- Frame of a hand flaring yoke. It holds a die bar and carries the screw feed above it.
- Datum: the spindle's axis and the underside of the die bar; heights go up.
- Die bar: 31.6 wide, 15.6 high, edges broken 0.5, right side 16 mm from the axis. It slides right through.
- At height 7.25: an M10 × 1.25 clamp screw from the left; on the right a press-in ball plunger, 8 × 9 mm, its face 16.5 mm from the axis.
- A cone sweeping Ø24.4 works above and in the bar.
- Needle cup 25 × 32 × 16 from height 29.25, fitted from below. The Ø25 spindle head in it must stop at 56.25.
- Feed sleeve M22 × 1 above that. A loose Ø28 ring lies under its collar at 65.75.
- Loads: 1.5 kN flaring thrust; 7.2 kN from the clamp screw.
- Damp vans, knocks. 8,000 a year.

The clamp screw decides the material. Its 7.2 kN acts 8.75 mm below the top of the channel, and even if the legs were only as thick as at their edges, 5.75 mm, they would see about 360 MPa. I use C45, drop forged near to shape, hardened and tempered, then machined, because the heat would warp and scale a finished N6 seat for the needle cup.

The channel is 32 × 16 mm, open at both ends so that it can be broached. Its corners are R0.5 because the bar's broken edges leave no room for more. Four lips 6.25 mm thick carry the bar against the flaring thrust. If two of them took the whole thrust at their tips they would see about 65 MPa.

The mouth is Ø34, so the 32 mm needle cup passes up to its seat. The cup ends against a shoulder, and a second one at the foot of the feed thread stops the spindle. The thread is 9.5 mm long in a Ø30.5 neck. Clamp thread and plunger seat share one axis. Nickel plating keeps rust off, with the seats masked.

The model, in CadQuery:

```python
"""Body. Origin: on the spindle's axis at the underside of the lips, 6.25 below the underside of the die bar."""

from math import sqrt
import cadquery as cq

base_d, base_top = 54, 36.5
barrel_d, barrel_top = 37, 61.5
neck_d, neck_top = 30.5, 72
shoulder_r, barrel_root_r, neck_root_r = 1.5, 3.5, 1.2
foot_chamfer, lip_chamfer, brow_chamfer = 0.6, 0.8, 0.5
leg_depth, bridge_z = 32, 26.5
brow_end, brow_middle = 17.5, 21  # the bowed front of the bridge, from the axis
brow_x = sqrt(base_d**2 / 4 - brow_end**2)
lip_gap, lip_top = 21, 6.25
channel_w, channel_h, channel_r = 32, 16, 0.5  # for a die bar of 31.6 x 15.6, edges broken 0.5, tube holes 16 from its right side
mouth_d = 34
head_bearing = (25, 32, 16)  # HK 2516: bore, outside, width
head_seat_d, head_bearing_z = 31.98, 35.5  # 32 N6; at every finished flare the head covers all the needles
head_room_d, head_stop_z = 26, 62.5
feed_d = 22
feed_chamfer = 0.3
clamp_d = 10
clamp_z = 13.5
clamp_core_d, clamp_sink_d = 8.8, 11.2
plunger_d = 8
plunger_collar_l = 1
plunger_x = 16.5
ON_FLOOR = (True, True, False)

base, barrel, neck = base_d / 2, barrel_d / 2, neck_d / 2
seat, seat_top = head_seat_d / 2, head_bearing_z + head_bearing[2]
body = (
    cq.Workplane("XZ")
    .moveTo(mouth_d / 2, 0)
    .lineTo(base, 0)
    .lineTo(base, base_top - shoulder_r)
    .tangentArcPoint((-shoulder_r, shoulder_r))
    .lineTo(barrel + barrel_root_r, base_top)
    .tangentArcPoint((-barrel_root_r, barrel_root_r))
    .lineTo(barrel, barrel_top - shoulder_r)
    .tangentArcPoint((-shoulder_r, shoulder_r))
    .lineTo(neck + neck_root_r, barrel_top)
    .tangentArcPoint((-neck_root_r, neck_root_r))
    .lineTo(neck, neck_top - shoulder_r)
    .tangentArcPoint((-shoulder_r, shoulder_r))
    .lineTo(feed_d / 2 + feed_chamfer, neck_top)
    .lineTo(feed_d / 2, neck_top - feed_chamfer)
    .lineTo(feed_d / 2, head_stop_z)
    .lineTo(head_room_d / 2, head_stop_z)
    .lineTo(head_room_d / 2, seat_top)
    .lineTo(seat, seat_top)
    .lineTo(seat, head_bearing_z)
    .lineTo(mouth_d / 2, head_bearing_z - 1)
    .close()
    .revolve(360, (0, 0, 0), (0, 1, 0))
)

# Bowed faces of the bridge
brows = (
    cq.Workplane("XY")
    .moveTo(-brow_x, -brow_end)
    .threePointArc((0, -brow_middle), (brow_x, -brow_end))
    .lineTo(base, -base)
    .lineTo(0, -base_d)
    .lineTo(-base, -base)
    .close()
    .extrude(base_top + barrel_root_r)
    .mirror("XZ", union=True)
)
body = body.cut(brows)

# Flats of the legs, the gap between the lips and the channel
flats = (
    cq.Workplane("XY")
    .pushPoints([(0, leg_depth), (0, -leg_depth)])
    .box(base_d, leg_depth, bridge_z, centered=ON_FLOOR)
)
gap = cq.Workplane("XY").box(lip_gap, base_d, bridge_z, centered=ON_FLOOR)
lip_corners = (
    cq.Workplane("XY")
    .rarray(lip_gap, leg_depth, 2, 2)
    .polygon(4, 2 * lip_chamfer)
    .extrude(bridge_z)
)
channel = (
    cq.Workplane("XY", origin=(0, 0, lip_top + channel_h / 2))
    .box(channel_w, base_d, channel_h)
    .edges("|Y")
    .fillet(channel_r)
)
body = body.cut(flats).cut(gap).cut(lip_corners).cut(channel)
body = body.faces("<Z").edges().chamfer(foot_chamfer)
for y in (-brow_middle, brow_middle):
    body = body.edges(cq.selectors.NearestToPointSelector((0, y, bridge_z))).chamfer(brow_chamfer)

# Clamp thread, and the plunger's seat in line with it
body = (
    body.copyWorkplane(cq.Workplane("ZY", origin=(-base, 0, clamp_z)))
    .cskHole(clamp_d, clamp_sink_d, 90, base)
)
body = (
    body.copyWorkplane(cq.Workplane("ZY", origin=(0, 0, clamp_z)))
    .cboreHole(plunger_d, clamp_core_d, plunger_x + plunger_collar_l, base_d)  # open to the outside
)

result = body
```
